One end of a robot's brush roller is driven; the other only has to run true in a small ball bearing. This part joins the roller's tube to the pin of that bearing.

Sizes are from the end face of the tube, outward.
- Tube: ABS, 22 mm outside, 7 mm bore.
- Pin: steel, 3 mm, knurled to 3.06 mm over the 10.6 mm that this part holds.
- Bearing: 3 x 7 x 3 mm, begins at 2.6 mm. Its inner ring is 4.3 mm across, and its outer ring has a bore of 4.4 mm.
- The fixed bearing cap also begins at 2.6 mm and is 18 mm across.
- The roller turns at 1,200 rpm. If the robot rests on it, this end carries 14 N.
- Hair winds on to the roller and must be kept from the bearing.
- 60,000 a year.

The bearing allows contact with its inner ring only. So the plug ends in a boss that is 4.3 mm across and stands 0.6 mm above the flange. It sets the distance to the bearing and keeps the turning flange off the fixed cap.

The flange is 28 mm across, 3 mm beyond the tube all round. Hair that creeps along the tube meets this step before it reaches the gap at the bearing.

A spigot 8 mm long is glued into the tube, with 0.06 mm of play at its root and a tapered tip. The 14 N act 4.1 mm outside the tube's end, a moment of only 57 N mm for that length.

The bore runs right through at 2.98 mm, so the knurled pin is gripped over the full 10.6 mm. PC-ABS takes this press fit with about 2 mm of wall round the pin in the spigot; the short boss has only 0.7 mm, and whether it cracks is to be tested. The mould parts under the flange, and its edge takes the gate.

CAD program (CadQuery, mm):

```python
"""Idle plug."""

import cadquery as cq

WALL = 2
TUBE_D = 22
TUBE_WALL = 7.5
TUBE_L = 142
CAP_X = (-73.6, -88)


def turned(profile):
    """A profile of (r, z) revolved about z."""
    return cq.Workplane("YZ").polyline(profile).close().revolve(360, (0, 0, 0), (0, 1, 0))


def bore(d, z0, z1):
    return turned([(0, z0), (d / 2 + 0.2, z0), (d / 2, z0 + 0.2), (d / 2, z1 - 0.2), (d / 2 + 0.2, z1), (0, z1)])


def roller_plug(boss_r, boss_top):
    """A flange on the tube's end (z = 0), and a spigot that is glued into it."""
    r = TUBE_D / 2 - TUBE_WALL - 0.05
    return turned([(0, -8), (r - 0.4, -8), (r - 0.05, -7.4), (r + 0.02, 0), (TUBE_D / 2 + 3, 0), (TUBE_D / 2 + 3, WALL), (boss_r, WALL), (boss_r - 0.05, boss_top), (0, boss_top)])


top = -CAP_X[0] - TUBE_L / 2
result = roller_plug(2.2, top).cut(bore(2.98, -8, top))
```
